A small downward camera hangs under the nose plate of a research drone and needs a housing. The plate's underside is z = 0; it has two 3.4 mm holes at x = ±13.2 and a 10 mm hole in the middle for the camera's lead. The camera body is 19 x 19 x 12 mm, with an M2 thread in the middle of two opposite sides, and its 12 mm lens reaches 13 mm below the body's centre. The view must be free, and the camera must be replaceable. Loads are only its own 8 g and the vibration of flight in dry weather. Four are needed a year.

The housing is a box open at the top, which the nose plate closes. It is printed in PA12 powder with the open side up.

The camera's centre hangs 10 mm below the plate, which leaves 4 mm above its body for the lead to bend into the plate's hole. With a height of 22 mm the lens stands 1 mm out of the floor, so the housing can't shade the picture. The lens hole is 14 mm, 1 mm clear all round.

Inside, the pocket is 20 x 19.4 mm for the 19 mm body. The side walls are 2.3 mm, and two M2 screws through them hold the camera at its own threads. The end walls are 7 mm thick because they take M3 heat-set inserts, 4 mm long, for the screws from above. The pod can so be taken off repeatedly without wearing a thread in nylon.

CAD program (CadQuery, mm):

```python
"""Camera pod. Hangs from z = 0."""

import cadquery as cq

M3_CLEAR = 3.4
INSERT_D, INSERT_L = 4, 4  # M3 heat-set insert
POD_L = 34
POD_W = 24
POD_H = 22
POD_WALL = 2.3
POD_BOLT_X = 13.2
MICRO_CAMERA_Z = -10
MICRO_LENS_D = 12

room = POD_W - 2 * POD_WALL
bolts = [(-POD_BOLT_X, 0), (POD_BOLT_X, 0)]

pocket = (
    cq.Workplane("XY")
    .rect(room + 0.6, room)
    .extrude(POD_WALL - POD_H)
    .edges("|Z")
    .fillet(1)
)
cross_hole = (
    cq.Workplane("XZ", origin=(0, 0, MICRO_CAMERA_Z))
    .circle(1.2)
    .extrude(POD_W / 2, both=True)
)

pod = (
    cq.Workplane("XY")
    .rect(POD_L, POD_W)
    .extrude(-POD_H)
    .edges("|Z")
    .fillet(2)
    .cut(pocket)
    .faces(">Z")
    .workplane(origin=(0, 0, 0))
    .hole(MICRO_LENS_D + 2)
    .faces(">Z")
    .workplane(origin=(0, 0, 0))
    .pushPoints(bolts)
    .circle(INSERT_D / 2)
    .cutBlind(-INSERT_L)
    .faces(">Z")
    .workplane(origin=(0, 0, 0))
    .pushPoints(bolts)
    .circle(M3_CLEAR / 2)
    .cutBlind(-2 * INSERT_L)
    .cut(cross_hole)
)

result = pod
```
